- Joins a fixed water pipe to a two-way hose inlet on a firefighting robot, and can be undone for service.
- Datum: the pipe's end face, measured along the flow line toward the inlet.
- Pipe: male M95 x 2, threaded for the last 30 mm, bore 85 mm.
- Inlet: male M95 x 2, end face at 71 mm, thread from there to 97 mm, bore 80 mm.
- When tight, the inlet's two branches must lie side by side and droop 15°.
- Each end face seals on a flat rubber washer, 94 x 82 x 3 mm, squeezed to 2.5 mm.
- Water at 8 bar, up to 40 L/s: about 5.7 kN trying to part the joint.
- Wet, outdoors, dirty hands. 60 pieces a year.

Two male threads face each other 71 mm apart, so the union is a sleeve with a female M95 x 2 at each end and a seat for a washer behind each thread. Between the seats the bore narrows to 80 mm, the inlet's own bore. This forms the two shoulders, 66 mm apart. Added to two washers at 2.5 mm, that makes the 71 mm.

Each thread is 22.5 mm long with its chamfer and ends in a relief 6 mm wide and 97 mm across, so the threading tool can run out before the seat. The outside is 112 mm. Over the reliefs 7.5 mm of wall remains, and 8 bar gives 0.8 × 48.5/7.5 = 5 MPa of hoop stress. With no flats, it is turned with a strap wrench. Between the ends lies a shallow waist, 43 mm long and 104 mm across.

Both threads are right-hand, so union and inlet are first screwed up by hand until both washers touch. The inlet is then turned on to its angle and the union half as far, so that each washer takes half the squeeze; a union tightened hard on the pipe first could leave the inlet's washer almost none. On a pipe welded in at a chance angle, the thread starts can leave the inlet half a turn out, which is 1 mm along the thread. With the branches set right, the two washers then have 4 to 6 mm of room instead of 5 mm, and at 6 mm they are not squeezed at all. The pipe's designer is therefore asked to have each pipe set to its own union and inlet before it is welded into its socket. Pipe, union and inlet are screwed together, with the inlet half a turn past touching, which is the 1 mm of squeeze for the pair. The pipe is then turned in the socket until the branches lie right, and tacked; union and inlet come off before the full weld. The three are kept together as a set, since the thread starts of each count. From then on, the branches lie right when each washer is at 2.5 mm.

A replacement union or inlet may have its thread starts elsewhere, so a 4 mm washer is packed with either, to replace one of the 3 mm ones wherever the room is over 5.3 mm. By choosing the turn that leaves 4.3 to 6.3 mm, the fitter then gets 0.7 to 1.7 mm of squeeze over the pair, instead of 1 mm.

Every surface is round, so it is turned from 6061-T6 hollow bar and tumbled to take off sharp edges. The bare alloy stands the wet.

The model, in CadQuery:

```python
"""Pipe union. z runs toward the inlet; the datum, the pipe's end face, lies at z = 398."""

import cadquery as cq

start, end = 372, 495
outer = 112
inner = [(95, start, 400.5), (80, 400.5, 466.5), (95, 466.5, end)]  # M95 x 2 at both ends
inner_grooves = [(97, 394.5, 400.5), (97, 466.5, 472.5)]
outer_groove = (104, 412, 455)
edge = 1


def cylinder(diameter, z0, z1):
    return cq.Workplane("XY", origin=(0, 0, z0)).circle(diameter / 2).extrude(z1 - z0)


piece = cylinder(outer, start, end)
for bore in inner:
    piece = piece.cut(cylinder(*bore))

# The outside edges of the lands, broken
piece = piece.faces("<Z or >Z").edges().chamfer(edge)
piece = piece.edges("%CIRCLE").edges(cq.selectors.RadiusNthSelector(0)).chamfer(edge)

for groove in inner_grooves:
    piece = piece.cut(cylinder(*groove))

diameter, z0, z1 = outer_groove
piece = piece.cut(cylinder(outer + 10, z0, z1).cut(cylinder(diameter, z0, z1)))

result = piece
```
